Back cover of a small robot, removed to change the battery. Datum: the back deck, z outward, x from the middle, y above the hips; mm. Deck: x ±38.5, y 12.5 to 114.

- Deck spigots 4.6 × 1, with screw pilots: (±28, 99.5), (0, 24.5).
- Battery lid, flush with the deck, 67.4 × 37.4 at y 49.7: keep it down.
- Battery coupling: 8.2 high at y 86, folded leads above.
- Limb sockets, 9.6 wide, 6.5 high, cross the rim at (±38, 78), (±13, 13); its wall drops between their flanges, 2.8 apart.
- Deck ribs back the touch display at (±28, 70), (±28, 89), tops z 11.45.

It carries:
- touch display 60 × 42 × 3.5 at (0, 73);
- speaker 15 × 20 × 6 at (23.5, 41);
- port board, outer face z 5, holes (−27.5, 40), (11.5, 40). Stop cap Ø10 at (−19.3, 38.5), power cap Ø6 at (−7.5, 38.5), tops z 16; Micro-USB (3, 38.5); light pipe Ø3 (9, 47).

Warm air must escape. A fall on the back must press nothing. 5,000 yearly.

Height comes first. Coupling 8.2, display 3.5 and wall 2 make 13.7 mm; at 17 mm, 3.3 remain for the folded leads. The face also lies 1 mm above both button caps, so a flat floor cannot press them. Their holes are flared for a fingertip.

One PC-ABS moulding, 76 × 92 mm with 2 mm walls, carries everything, with a 3 mm round at the outer edge.

- Three sockets, 4.8 across, locate on the deck's spigots; the screw heads sink into wells.
- Two long ribs at x ±32.4 reach down to the deck and hold the lid near its edges.
- Four fences, 2.5 deep, centre the display behind a 50 × 37 window.
- Two bosses carry the port board at z 5.
- Notches in the rim straddle the limb sockets, so the cover lifts straight off.
- Slots above and beside the display let warm air out; four more serve the speaker.

The part in CadQuery (millimetres):

```python
"""Battery cover. Closes the battery bay, and carries the display, the speaker and the port board. Nothing stands above its face, which takes a fall on the back."""

import math
import cadquery as cq

WALL, RIB, DRAFT, RIB_DRAFT, PLAY = 2, 1.1, 1, 0.6, 0.1
LEAD_IN = 0.3
PRESS = 0.08
RUNNING = 0.3
DECK_SIDE = [(24.4, 12, 8), (39, 31, 8), (39, 104, 8), (31, 114.5, 6)]
COVER_SIDE = [*DECK_SIDE[:2], (39, 106.2, 9)]
COVER_HIGH = 17
BATTERY_Z = 49.7
LIMB_SOCKET = (9.6, 6.5, 12)
ARM_SOCKET_Z = 78
LEG_SOCKET_X = 13
PORT_AT = (-8, 44)
PORT_SEAT = 5
PORT_HOLES = [(-19.5, -4), (19.5, -4)]
STOP_AT, BUTTON_AT, USB_AT, LAMP_AT = (-11.3, -5.5), (0.5, -5.5), (11, -5.5), (17, 3)
STOP_CAP = (10, 3)
POWER_CAP = (6, 4)
FINGER_FLARE = 1.2
LIGHT_PIPE, PIPE_HEAD = (3, 10), (4, 0.6)  # diameter and length
DISPLAY = (60, 42, 3.5)
DISPLAY_Z = 73
SPEAKER_AT = (23.5, 41)
SMALL = (4.6, 1.7, 2.4, 4.6, 7)
FLOOR = 1.5
SPIGOT = 1
SHORT_PILOT = 1.6
COVER_SCREWS = [(-28, 99.5), (28, 99.5), (0, 24.5)]


def flipped(outline):
    """The outline mirrored in x."""
    return [(-x, y, r) for x, y, r in reversed(outline)]


def symmetric(side):
    """A whole outline from its right side."""
    return side + flipped(side)


def pair(x, y):
    return [(-x, y), (x, y)]


def shifted(spots, x, y):
    return [(x + u, y + v) for u, v in spots]


def contour(outline, z, inset):
    """Lines and arcs round the corners of an outline, drawn in by inset."""
    corners = []
    for before, (x, y, r), after in zip(outline[-1:] + outline[:-1], outline, outline[1:] + outline[:1]):
        u = cq.Vector(x - before[0], y - before[1], 0).normalized()
        v = cq.Vector(after[0] - x, after[1] - y, 0).normalized()
        turn = math.atan2(u.cross(v).z, u.dot(v))
        inward = cq.Vector(-(u + v).y, (u + v).x, 0).normalized()
        tip = cq.Vector(x, y, z) + inward * (inset / math.cos(turn / 2))
        r = r - inset
        leg = r * math.tan(turn / 2)
        corners.append((tip - u * leg, tip + inward * (r / math.cos(turn / 2) - r), tip + v * leg))
    edges = []
    for (a, b, c), following in zip(corners, corners[1:] + corners[:1]):
        edges.append(cq.Edge.makeThreePointArc(a, b, c))
        edges.append(cq.Edge.makeLine(c, following[0]))
    return cq.Wire.assembleEdges(edges)


def slope(degrees):
    return math.tan(math.radians(degrees))


def prism(x0, y0, x1, y1, z0, z1, inset=0.0, draft=DRAFT):
    """A rectangle drawn from z0 to z1, narrowing by its draft."""
    wide, high = x1 - x0 - 2 * inset, y1 - y0 - 2 * inset
    narrowing = 2 * (z1 - z0) * slope(draft)
    return (
        cq.Workplane("XY", origin=((x0 + x1) / 2, (y0 + y1) / 2, z0))
        .rect(wide, high)
        .workplane(offset=z1 - z0)
        .rect(wide - narrowing, high - narrowing)
        .loft(ruled=True)
    )


def cover_form(inset=0.0):
    """The cover's outside, or its cavity, with the far edge rounded."""
    outline = symmetric(COVER_SIDE)
    z0, z1 = -1 if inset else 0, COVER_HIGH - inset
    near = contour(outline, z0, 1 + inset)
    far = contour(outline, z1, 1 + inset + (z1 - z0) * slope(DRAFT))
    form = cq.Solid.makeLoft([near, far], True)
    return cq.Workplane(obj=form).faces(">Z").edges().fillet(3 - inset)


def pegs(spots, d, z0, z1, draft=RIB_DRAFT):
    """Round pins, d across at z0, that widen toward z1."""
    length = z1 - z0
    if draft:
        pin = cq.Solid.makeCone(d / 2, d / 2 + length * slope(draft), length)
    else:
        pin = cq.Solid.makeCylinder(d / 2, length)
    return cq.Workplane("XY", origin=(0, 0, z0)).pushPoints(spots).eachpoint(lambda at: pin.moved(at), True)


def rib(x0, y0, x1, y1, tip, root):
    """A rib along a straight line, thickening from its tip to its root."""
    return prism(x0, y0, x1 + 0.01, y1 + 0.01, tip, root, -RIB / 2, -RIB_DRAFT)


def fence(x0, y0, x1, y1, tip, root):
    """A locating rib, with a lead-in round its tip."""
    return rib(x0, y0, x1, y1, tip, root).faces("<Z").edges().chamfer(LEAD_IN)


def notch(x, y, turn, wide, high, long=6, draft=3):
    """A slot through a side wall, open at the deck."""
    slot = prism(-long / 2, -wide / 2, long / 2, wide / 2, -0.3, high, draft=draft)
    return slot.rotate((0, 0, 0), (0, 0, 1), turn).translate((x, y, 0))


ARM_SOCKETS = [(x, y, 0) for x, y in pair(DECK_SIDE[1][0] - 1, ARM_SOCKET_Z)]
LEG_SOCKETS = [(x, y, -90) for x, y in pair(LEG_SOCKET_X, DECK_SIDE[0][1] + 1)]
LIMB_SOCKETS = ARM_SOCKETS + LEG_SOCKETS

PIPE_SEAT = COVER_HIGH - PIPE_HEAD[1] - PLAY

port, lamp = shifted(PORT_HOLES, *PORT_AT), shifted([LAMP_AT], *PORT_AT)
stop, button, usb = (shifted([spot], *PORT_AT) for spot in (STOP_AT, BUTTON_AT, USB_AT))

# The cavity leaves the screw wells, the port board's bosses and the light pipe's sleeve standing
cavity = (
    cover_form(WALL)
    .cut(pegs(COVER_SCREWS, SMALL[4], 0, COVER_HIGH))
    .cut(pegs(port, SMALL[0], PORT_SEAT, COVER_HIGH))
    .cut(pegs(lamp, LIGHT_PIPE[0] + 2 * RIB, COVER_HIGH - 5, COVER_HIGH))
)
# Webs fill the slit between a well and the wall above it
for x, y in COVER_SCREWS[:2]:
    cavity = cavity.cut(prism(x - 2.8, y, x + 2.8, y + 5, 0, COVER_HIGH, draft=-RIB_DRAFT))

part = cover_form().cut(cavity)

for x, y in pair(32.4, BATTERY_Z):  # hold the battery lid down
    part = part.union(rib(x, y - 14, x, y + 16, 0, COVER_HIGH - 1))

# Four fences that centre the display behind its window
nest_x, nest_y = (size / 2 + 2 * PLAY + RIB / 2 for size in DISPLAY[:2])
for s in (1, -1):
    for line in ((s * nest_x, 0, s * nest_x, 18), (-22, s * nest_y, 12, s * nest_y)):
        part = part.union(fence(*line, COVER_HIGH - WALL - 2.5, COVER_HIGH - 1).translate((0, DISPLAY_Z, 0)))

# Notches straddle the limbs' sockets, between their flanges
for spot in LIMB_SOCKETS:
    part = part.cut(notch(*spot, LIMB_SOCKET[0] + 0.9, LIMB_SOCKET[1] + PLAY))

part = (
    part
    # Sockets in the wells, which locate the cover on the deck's spigots
    .cut(pegs(COVER_SCREWS, SMALL[0] + 2 * PLAY, -1, SPIGOT, 0))
    # Wells for the heads with a clearance hole in their floor
    .cut(pegs(COVER_SCREWS, SMALL[3], SPIGOT + FLOOR, COVER_HIGH + 1))
    .cut(pegs(COVER_SCREWS, SMALL[2], -1, SPIGOT + FLOOR + 1, 0))
    .cut(pegs(port, SHORT_PILOT, 0, COVER_HIGH - WALL, 0))
    # Round each button, for the fingertip, and the seat of the light pipe's head
    .cut(pegs(stop, STOP_CAP[0] + 2 * RUNNING, COVER_HIGH - FINGER_FLARE, COVER_HIGH + PLAY, 45))
    .cut(pegs(button, POWER_CAP[0] + 2 * RUNNING, COVER_HIGH - FINGER_FLARE, COVER_HIGH + PLAY, 45))
    .cut(pegs(lamp, PIPE_HEAD[0] + 2 * PLAY, PIPE_SEAT, COVER_HIGH + PLAY, 20))
    .cut(pegs(lamp, LIGHT_PIPE[0] - PRESS, 0, COVER_HIGH, 0))
)

result = (
    part.copyWorkplane(cq.Workplane("XY", origin=(0, 0, COVER_HIGH)))
    .pushPoints([(0, DISPLAY_Z)])
    .rect(50 - 2 * 1, 37 - 2 * 1)
    .offset2D(1)
    .cutBlind(-WALL)
    .pushPoints(shifted([(0, -5.25), (0, -1.75), (0, 1.75), (0, 5.25)], *SPEAKER_AT))
    .slot2D(10, 1.5)
    .cutBlind(-WALL)
    # vents; air comes in at the hips
    .pushPoints(shifted(pair(10.5, -1.7) + pair(10.5, 1.7), 0, DISPLAY_Z + 25.5))
    .slot2D(18, 1.8)
    .cutBlind(-WALL)
    .pushPoints(pair(33, DISPLAY_Z + 7))
    .slot2D(25, 1.8, 90)
    .cutBlind(-WALL)
    .pushPoints(stop)
    .circle(STOP_CAP[0] / 2 + RUNNING)
    .cutBlind(-WALL)
    .pushPoints(button)
    .circle(POWER_CAP[0] / 2 + RUNNING)
    .cutBlind(-WALL)
    # passes the overmould of a Micro-USB plug
    .pushPoints(usb)
    .rect(8.5 - 2 * 2, 13 - 2 * 2)
    .offset2D(2)
    .cutBlind(-WALL)
)
```
